Under each drive unit of a car-carrying robot, two sprung bars must be tied into one cradle. The pair of wheels rocks in it, and this part also limits the rocking. Datum: the unit's swivel axis; x across, y along.

- The bars lie on top, centred at y = 185 either way, 180 long and 50 wide, with M12 threads at x = 30 either way.
- At the end of the rock two plates press down on its top at x = 90, y = 138 to 158 either way, each with 11.8 kN.
- Washers of 31 mm diameter, under posts at x = 60, y = 185 either way, sink through its level as the springs give.
- Gear cases hang past it: keep out of x beyond 60 wherever y is under 136.
- A fitter turns a dead unit from below with a 12.5 mm square drive, 50 N m.
- At most 20 mm thick. Grit, salt.
- 240 a year.

The rocking stop decides the thickness. Each press of 11.8 kN acts on a wing that is held by the screw at x = 30. It lands on the strip between the wing's inner edge and the washer's hole; the 8 mm of metal beyond the hole hardly helps. The weakest section is near x = 55, where that strip is about 32 mm wide. There 11,800 x 35 / (32 x 15 x 15 / 6) = 344 MPa of bending, against 355 for S355: it holds, but with only 3% in hand before its skin yields. A 12 mm plate would see 538 and yield, so it is 15.

The outline, 180 x 420 mm, is laser-cut. Over the middle 276 mm it narrows to 100, which lets the gear cases pass and leaves four wings under the stops.

Holes of 34 mm clear the washers by 1.5 all round. Only 6 mm of metal remain between them and the 13.5 mm screw holes, so both are drilled, not burnt. A 13 mm square on the axis takes the ratchet.

CAD program (CadQuery, mm):

```python
"""Bottom plate. Ties the two spring bars into a cradle, and shields the motors. A dead module is steered by hand at the square hole on its axis."""

import cadquery as cq

MODULE = 2
PINION_TEETH = 32
GEAR_TEETH = 60
MOTOR_OFF = MODULE * (PINION_TEETH + GEAR_TEETH) / 2
CASE_END = 44
BAR_L = 180
BAR_W = 50
BAR_SCREW_X = 30
BOTTOM_T = 15
BOTTOM_WAIST = 100
POST_X = 60
POST_Y = 185
STEER_SQUARE = 13  # for a ratchet with an ISO 1174 square drive of 12.5
WASHER_D = 31
DROOP_HOLE = WASHER_D + 3  # where the same washer passes a module's bottom plate
CLEAR = {3: 3.4, 4: 4.5, 5: 5.5, 6: 6.6, 8: 9, 10: 11, 12: 13.5, 16: 17.5}
BOTH = (-1, 1)


def corners_of(x, y):
    return [(a * x, b * y) for a in BOTH for b in BOTH]


def around(centres, points):
    return [(cx + x, cy + y) for cx, cy in centres for x, y in points]


POSTS = corners_of(POST_X, POST_Y)
BAR_SCREWS = [(s * BAR_SCREW_X, 0) for s in BOTH]
BAR_MIDDLES = [(0, s * POST_Y) for s in BOTH]


def rounded_block(x, y, r):
    return cq.Workplane("XY").rect(x, y).extrude(BOTTOM_T).edges("|Z").fillet(r)


plate = rounded_block(BAR_L, 2 * POST_Y + BAR_W, 5)
notch = rounded_block(BAR_L - BOTTOM_WAIST, 2 * (MOTOR_OFF + CASE_END + 2), 10)  # for the gear cases
for s in BOTH:
    plate = plate.cut(notch.translate((s * BAR_L / 2, 0, 0)))
plate = plate.cut(rounded_block(STEER_SQUARE, STEER_SQUARE, 1))

plate = (
    plate.faces(">Z").workplane(origin=(0, 0, BOTTOM_T))
    .pushPoints(POSTS).hole(DROOP_HOLE)
    .faces(">Z").workplane(origin=(0, 0, BOTTOM_T))
    .pushPoints(around(BAR_MIDDLES, BAR_SCREWS)).hole(CLEAR[12])
)

result = plate
```
